In a steering servo's gear train this wheel takes the drive from a 12-tooth pinion of module 0.3 (shift +0.4) on 9 mm centres, steps it down 4:1, and passes up to 0.56 N m to a hardened steel pinion whose ground shank, 5.025 mm across, it is pressed on. Measured from the wheel's underside, other gears turn at 0.5 mm below it, and two parts overhang it: a ball bearing at 2.4 mm above, and a fixed boss of the case, 4.6 mm across on the 12-tooth pinion's axis, at 2.275 mm above, while a 6.6 mm hub stands 11 mm from its axis. It runs in grease, with little free play allowed, and 20,000 are made a year.

Four times twelve gives 48 teeth. A shift of -0.4 balances the pinion's and makes the wheel 14.76 mm across, which passes the neighbouring hub with 0.3 mm to spare.

The tooth force is 560 / 7.2 = 78 N. Over a 2 mm face that is roughly 370 MPa at the root, too much for brass, and the small pinion presses hard on the flanks. So the wheel is turned and hobbed from 16MnCr5 and then case-hardened. Two millimetres is also what the height allows, with 0.4 left under the bearing and 0.275 under the boss.

Hardening moves the bore, so it is ground afterwards to 5.0 H6. That leaves a nominal 0.025 mm of press on the shank, with a 0.25 mm chamfer at each end to start it straight. Backlash is only 0.02 mm, taken off these teeth, because play this late in the train shows at the horn.

CAD program (CadQuery, mm):

```python
"""Third wheel."""

from math import acos, cos, pi, radians, sin, tan
import cadquery as cq

STAGE_3 = (0.3, 12, 48, 0.4, 0.02)
PRESSURE_ANGLE = 20


def wheel_of(stage):
    return stage[0], stage[2], -stage[3], stage[4]


def tip_d(gear):
    module, count, shift, _ = gear
    return module * (count + 2 + 2 * shift)


BORE_LEAD = 0.25
WHEEL_3_FACE = 2
WHEEL_3_BORE = 5


def polar(r, angle):
    return r * cos(angle), r * sin(angle)


def teeth(gear):
    """The outline of an involute spur gear with rounded roots, with a tooth on +X."""
    module, count, shift, thinning = gear
    angle = radians(PRESSURE_ANGLE)
    base, tip = module * count / 2 * cos(angle), tip_d(gear) / 2
    root = tip - 2.25 * module
    half = (pi / 2 + 2 * shift * tan(angle) - thinning / module) / count + tan(angle) - angle
    start = max(root + 0.25 * module, base)
    radii = [start + (tip - start) * (k / 4) ** 1.5 for k in range(5)]
    flank = [(r, half - tan(acos(min(base / r, 1))) + acos(min(base / r, 1))) for r in radii]
    foot, land, step = flank[0][1], flank[-1][1], 2 * pi / count
    outline = cq.Workplane("XY").moveTo(*polar(start, -foot))
    for k in range(count):
        turn = k * step
        up = [polar(r, turn - a) for r, a in flank]
        down = [polar(r, turn + a) for r, a in reversed(flank)]
        outline = (
            outline.threePointArc(up[1], up[2])
            .threePointArc(up[3], up[4])
            .threePointArc(polar(tip, turn), polar(tip, turn + land))
            .threePointArc(down[1], down[2])
            .threePointArc(down[3], down[4])
            .threePointArc(polar(root, turn + step / 2), polar(start, turn + step - foot))
        )
    return outline.close()


gear = wheel_of(STAGE_3)
bore = WHEEL_3_BORE
face = WHEEL_3_FACE

wheel = (
    teeth(gear)
    .extrude(face)
    .cut(cq.Workplane("XY").circle(bore / 2).extrude(face))
    .edges(cq.selectors.BoxSelector((-1, -1, -1), (1, 1, face + 1)))
    .chamfer(BORE_LEAD)
)

result = wheel
```
